- Loosens packed tobacco and clears the draught hole of a pipe. It must reach 45 mm beyond the handle's nose and enter a 3 mm airway by 8 mm.
- It folds. Datum: pivot axis, tip towards -x; the nose is at x = -12.
- The pivot measures 2.9 mm across, in a slot 1.68 mm wide.
- Open, a spring arm lies on the +y side, its face 2.7 mm from the pivot, turned -5.8 degrees, pressing with about 80 N. The arm's end, 2.4 mm towards the tip, is the open stop.
- Shut, the arm has turned a further -171 degrees about the pivot. A rest then meets the tool at (-32.3, -2.4), and the handle's edge passes (-51, -4.5).
- The handle ends 81 mm from the pivot.
- A thumbnail must open it with 2 to 6 N; the peak torque is about 166 N mm.
- Load: 15 N at the tip, along the handle.
- Yearly need: 20,000.

The airway governs the section. At 1.65 mm thick and 2.2 mm wide near the tip, the pick is 2.75 mm across its corners and enters a 3 mm hole by about 10 mm. It widens to 3.8 mm at the nose.

- Stainless 420, blanked from 1.8 mm strip. The tip is about 1.2 strip thicknesses wide, close to the least that blanks cleanly. It is hardened to 52 HRC, ground and polished.
- The tip lies 72 mm from the pivot, 60 mm beyond the nose, and is blunt.
- The tang carries two flats, two rounded cam corners and a crown. The open flat slopes away, so the arm presses behind the pivot and holds the shoulder on its stop.
- The nail nick sits 51.5 mm out, where the shut pick lies outside the handle: 166 / 51.5 = 3.2 N. It is 9.5 mm long and about 0.5 mm deep, which leaves over 1.1 mm of steel. It is milled before hardening.

The model, in CadQuery:

```python
"""Pick."""

from math import acos, atan2, degrees, hypot, sin, tan

import cadquery as cq


def flipped(corners):
    """Corners (x, y, radius) mirrored in the x axis, still anticlockwise."""
    return [(x, -y, r) for x, y, r in reversed(corners)]


def moved(corners, place):
    """Corners carried into another frame."""
    return [(*(place * cq.Location((x, y, 0))).toTuple()[0][:2], r) for x, y, r in corners]


TOOL_T = 1.65  # tools and spring arms, as ground
TANG_HOLE = 3
EYE = (18, 6)
REAR_PIN = (64.2, 1.3)
SPRING_ANGLE = degrees(atan2(REAR_PIN[1] - EYE[1], REAR_PIN[0] - EYE[0]))  # the spring lies along the two brass pins
FLAT = 2.7  # pivot to either flat
CAM = 1.9  # pivot to either cam corner, along its flat
CAM_R = 0.8
CROWN, CROWN_R = 3, 5  # the tang's end, between the cams
SHOULDER = 2.4  # pivot to the open stop
FALL = 0.2  # the open flat falls away, so that the arm bears on the cam and holds the tool on its stop
STOP_R = 0.4


def tang(open_angle, swing, heel):
    """Heel, shoulder, open cam, crown and shut cam of a tool whose spring arm lies on its -y side."""
    opened = [(-SHOULDER, -heel, STOP_R), (-SHOULDER, FALL - FLAT, STOP_R), (CAM, -FLAT, CAM_R)]
    stages = [(opened, 0), ([(0, -CROWN, CROWN_R)], swing / 2), ([(-CAM, -FLAT, CAM_R)], swing)]
    return [
        c
        for corners, turn in stages
        for c in moved(corners, cq.Location((0, 0, 0), (0, 0, 1), open_angle + turn))
    ]


PICK_SWING = 171
PICK_HEEL = 4.1
PICK_EDGE = [(-71.9, -7.1, 0.4), (-42.5, -3.3, 400), (-18, -1.2, 70)]
PICK_RELIEF = (-1.5, -2.6, 10)  # shut, the arm presses on the cam only
PICK_BACK = [(-8, 2.5, 4), (-52.5, -1.8, 250), (-71.3, -4.8, 1.6)]
PICK = [*PICK_EDGE, PICK_RELIEF, *flipped(tang(-SPRING_ANGLE, PICK_SWING, PICK_HEEL)), *PICK_BACK]
NICK_L = 9.5
NICK_DEPTH = 0.6
NICK_R = (NICK_L**2 / 4 + NICK_DEPTH**2) / (2 * NICK_DEPTH)
NICK_LEAN = 32
NICK_AT = cq.Location((-51.4, -2.6, TOOL_T / 2), (0, 0, 1), 7.5) * cq.Location(
    (0, 0, 0), (1, 0, 0), -NICK_LEAN
)  # middle of its straight wall


def outline(corners):
    """Closed polyline with each corner rounded to its own radius."""
    sketch = cq.Workplane("XY")
    for i, (x, y, r) in enumerate(corners):
        before, after = corners[i - 1], corners[(i + 1) % len(corners)]
        ux, uy = before[0] - x, before[1] - y
        vx, vy = after[0] - x, after[1] - y
        u, v = hypot(ux, uy), hypot(vx, vy)
        ux, uy, vx, vy = ux / u, uy / u, vx / v, vy / v
        half = acos(ux * vx + uy * vy) / 2
        reach = r / tan(half)  # corner to either tangent point
        rise = r / sin(half) - r  # corner to the middle of the arc
        bx, by = ux + vx, uy + vy
        b = hypot(bx, by)
        start = (x + ux * reach, y + uy * reach)
        middle = (x + bx / b * rise, y + by / b * rise)
        end = (x + vx * reach, y + vy * reach)
        sketch = sketch.moveTo(*start) if i == 0 else sketch.lineTo(*start)
        sketch = sketch.threePointArc(middle, end)
    return sketch.close()


pick = outline(PICK).moveTo(0, 0).circle(TANG_HOLE / 2).extrude(TOOL_T / 2, both=True)
nick = cq.Workplane("XZ").center(0, NICK_R - NICK_DEPTH).circle(NICK_R).extrude(2)

result = pick.cut(cq.Workplane(obj=nick.val().moved(NICK_AT)))
```
